Liquid passes from a pump's glass syringe into its valve through a steel cap, and must never touch the steel. This part lines the way and seals both ends. Heights are from the cap's lower rim.

- Glass barrel: bore 10.3 mm, outside 14.8 mm, top end at 4 mm.
- Cap: 15 mm socket with its floor at 5.5 mm, then a 3.2 mm bore through a stud that ends at 14.5 mm, 5.1 mm across.
- Valve port: flat floor at 15.5 mm, in a 5.5 mm hole with a 1.5 mm passage in the middle.
- Hand tightening presses the stud towards the floor with about 200 N.
- The piston's face comes up to 0.1 mm below the rim at the drive's upper stop.
- An FKM O-ring, 8.5 x 1 mm, is available for the glass.
- No passage under 1 mm.
- Water, ethanol and dilute bleach at 7 bar, 5 to 55 °C.
- Make 1,500 a year.

One piece from the syringe's bore to the port floor leaves only its two ends to seal. PTFE withstands all three liquids and is soft enough to seal on a flat floor. It does not flow like a moulding plastic, so the part is turned from rod.

The 3.15 mm stalk passes through the cap, and its end is then swaged warm into a nose 5.1 mm across and 1 mm thick. The stud's steel end presses on it with 200 N on 12.4 mm², or 16 MPa. PTFE creeps at that pressure, but the nose is thin, backed by steel and has only 0.2 mm of room round it.

In the glass, a 10.38 mm bead grips the 10.3 mm bore. Once it has crept to fit at 55 °C, cooling to 5 °C shrinks it by 10.3 × 0.00013 × 50 = 0.07 mm. The O-ring behind it then seals, squeezed by 0.2 mm in a groove of 8.7 mm root.

The 1.5 mm flange keeps glass off steel. The passage is 1.2 mm.

The part in build123d (millimetres):

```python
"""Cap insert."""

from build123d import *

PASSAGE = 1.2
COMMON_DEPTH = 8
BORE = 10.3
CAP_H = 7
CAP_WEB = 1.5
CAP_GAP = 0.5
NOSE_D, NOSE_T = 5.1, 1  # the insert's end is swaged warm over the stud, whose steel presses it on the port's floor with 11 MPa
CAP_BORE = 3.2
INSERT_FLANGE, INSERT_FLANGE_D, BEAD, GRIP, STALK_D = 1.5, 14.8, (0.5, 1.5), 0.08, CAP_BORE - 0.05
CAP_GROOVE = (8.7, 1.4)
CAP_RING_H = 2.7
INSERT_L = CAP_GAP + CAP_H + COMMON_DEPTH


def turned(*profile):
    """Revolves (diameter, z) points about z."""
    with BuildPart(mode=Mode.PRIVATE) as body:
        with BuildSketch(Plane.XZ):
            Polygon(*[(d / 2, z) for d, z in profile], align=None)
        revolve(axis=Axis.Z)
    return body.part


def insert_profile():
    """From the piston's side up to the stalk."""
    floor, (root, width) = CAP_H - CAP_WEB, CAP_GROOVE
    low, high = CAP_RING_H - width / 2, CAP_RING_H + width / 2
    return [(PASSAGE, 0), (BORE - 0.3, 0), (BORE + GRIP, BEAD[0]), (BORE + GRIP, BEAD[1]), (BORE, BEAD[1]), (BORE, low), (root, low), (root, high), (BORE, high),
            (BORE, floor - INSERT_FLANGE), (INSERT_FLANGE_D, floor - INSERT_FLANGE), (INSERT_FLANGE_D, floor), (STALK_D, floor)]


result = turned(*insert_profile(), (STALK_D, INSERT_L - NOSE_T), (NOSE_D, INSERT_L - NOSE_T), (NOSE_D, INSERT_L), (PASSAGE, INSERT_L))
```
